A nylon track pulley has to take its torque from a keyed axle, and the key would crush the nylon. Design the piece between them.

The axle is 35 mm, with a parallel key 8 wide that stands 3 mm proud. Measure from the outer face of the gear next to the pulley: the key's straight flanks run on for 62 mm from there. The nylon round your part needs 3 mm of wall, and pulley and part together pass through a 59 mm opening in the gear case.

Torque reverses and peaks at 90 N m. The pulley is made to suit your outside and will be bonded on. Damp and grit are normal. We build four a year.

The hub has to spread a narrow key load over a large bonded surface. A turned sleeve of 6061-T6 does this; its keyway is broached.

Length comes first: 60 mm uses nearly all of the key's straight flank. At 90 N m the key pushes with 90 / 0.0175 = 5.1 kN, and over 3 × 60 mm that is 29 MPa. Aluminium bears this easily, while nylon would creep under it.

The outside is 50 mm. With 3 mm of nylon it makes 56, which passes the 59 mm opening, and 4.3 mm of metal remains over the keyway. The bond sees 90 / 0.025 over π × 50 × 60, or 0.4 MPa.

The bore is 35.04, so the hub slides on by hand. Small chamfers at the ends lead it onto the axle and into the pulley.

The model, in CadQuery:

```python
"""Drive hub."""

import cadquery as cq

AXLE_D = 35
DRIVE_HUB = (50, 60)
KEYS = {35: (8, 7, 4)}  # DIN 6885 sections: width, height, seat; the 35 mm axle has an 8 x 7 key, one size under the standard's 10 x 8
SLIP = 0.04
LEAD = 0.5


def keyway_to(bore):
    width, height, seat = KEYS[bore]
    return bore / 2 + height - seat + 0.2


def keyway(bore, start, end):
    """Keyway in a hub about z, toward +x."""
    return (
        cq.Workplane("XY", origin=(0, 0, start))
        .box(keyway_to(bore), KEYS[bore][0], end - start, centered=(False, True, False))
    )


def keyed_hub(across, length):
    return (
        cq.Workplane("XY")
        .circle(across / 2)
        .circle((AXLE_D + SLIP) / 2)
        .extrude(length)
        .edges("%CIRCLE")
        .chamfer(LEAD)
        .cut(keyway(AXLE_D, 0, length))
    )


def make_drive_hub():
    """Bonded into the drive pulley."""
    return keyed_hub(*DRIVE_HUB)


result = make_drive_hub()
```
